- Needed: 160,000 a year, four in each mower gearmotor.
- Job: idle between sun and ring in the middle 5:1 stage.
- Sun: 12 teeth, shift +0.3. Ring: 48 internal teeth, shift −0.17. Both module 0.5, 20°, and both overlap 7.5 mm of the planet's width.
- Pin: hardened, 4 mm, on a 7.5 mm orbit; neighbouring pins are 90° apart.
- Side faces: a steel carrier and a steel washer, 8.2 mm apart.
- Load: 12 N a mesh at rated torque, half as much again at peak. Every tooth is bent one way by the sun and the other way by the ring.
- Speed: 635 rpm on the pin, both directions.
- Greased; may reach 90 to 100 °C at continuous full load.

At 12 N a mesh, nominal root stress is 12 / (7.5 × 0.5 × 0.4) = 8 MPa. Doubled for the notch and uneven sharing, it is 16 MPa. Acetal is a reasonable choice at that level, subject to a hot life test. It runs well on a steel pin and comes from the mould with finished teeth.

Seventeen teeth with +0.26 shift suit both neighbours on the 7.5 mm orbit. Because the teeth bend both ways, each gap ends in a full round that runs into the flanks without a corner.

The 8 mm width leaves 0.1 mm at each side. The bore is 4.15 mm for running play on the pin. The gate sits in a well 0.6 mm deep, so its stub cannot rub on a thrust face. The well lies under a tooth, where there is most material. Tooth ends and bore are chamfered for assembly.

The part in CadQuery (millimetres):

```python
"""Middle planet."""

import math
import cadquery as cq

LEAD, BORE_LEAD = 0.3, 0.2  # lead-in chamfers; the second in the bores of gears
MODULE, PRESSURE_ANGLE, THINNING = 0.5, 20, 0.04
PLANET_TEETH = 17
PLANET_SHIFT = 0.26
FULL_ROOT_RISE = 0.25  # height of a tooth gap's round floor; in acetal it runs into the flanks without a corner
FACE = 8
PLANET_BORE = 4.15
GATE_WELL_W, GATE_WELL_R, GATE_WELL_DEEP = 1.6, 2.7, 0.6  # keeps a moulded planet's gate under its thrust face


def polar(radius, degrees):
    return radius * math.cos(math.radians(degrees)), radius * math.sin(math.radians(degrees))


def involute_teeth(teeth, shift, thinning, tip, root, rise):
    """The outline of a spur gear, with a tooth along x."""
    pitch_r, alpha = MODULE * teeth / 2, math.radians(PRESSURE_ANGLE)
    base_r = pitch_r * math.cos(alpha)
    thick = MODULE * (math.pi / 2 + 2 * shift * math.tan(alpha)) - thinning

    def half_angle(r):
        roll = math.acos(min(base_r / r, 1))
        return math.degrees(thick / (2 * pitch_r) + math.tan(alpha) - alpha - math.tan(roll) + roll)

    foot = root + rise
    middle = (foot + tip) / 2
    step = 360 / teeth
    gear = cq.Workplane("XY").moveTo(*polar(foot, -half_angle(foot)))
    for k in range(teeth):
        centre = step * k
        gear = (
            gear.threePointArc(polar(middle, centre - half_angle(middle)), polar(tip, centre - half_angle(tip)))
            .threePointArc(polar(tip, centre), polar(tip, centre + half_angle(tip)))
            .threePointArc(polar(middle, centre + half_angle(middle)), polar(foot, centre + half_angle(foot)))
            .threePointArc(polar(root, centre + step / 2), polar(foot, centre + step - half_angle(foot)))
        )
    return gear.close()


tip = MODULE * (PLANET_TEETH + 2 + 2 * PLANET_SHIFT) / 2
root = tip - 2.25 * MODULE
bore_r = PLANET_BORE / 2

# the turned blank: bore with its lead-ins, and the chamfers on the teeth's ends, so that they slide into mesh
blank = (
    cq.Workplane("XZ")
    .polyline([
        (bore_r + BORE_LEAD, 0),
        (tip - LEAD, 0),
        (tip + LEAD, 2 * LEAD),
        (tip + LEAD, FACE - 2 * LEAD),
        (tip - LEAD, FACE),
        (bore_r + BORE_LEAD, FACE),
        (bore_r, FACE - BORE_LEAD),
        (bore_r, BORE_LEAD),
    ])
    .close()
    .revolve(360, (0, 0, 0), (0, 1, 0))
)

gate_well = (
    cq.Workplane("XY", origin=(GATE_WELL_R / 2, 0, FACE))
    .slot2D(GATE_WELL_R + GATE_WELL_W, GATE_WELL_W)
    .extrude(-GATE_WELL_DEEP)
)

result = (
    involute_teeth(PLANET_TEETH, PLANET_SHIFT, THINNING, tip, root, FULL_ROOT_RISE)
    .extrude(FACE)
    .intersect(blank)
    .cut(gate_well)
)
```
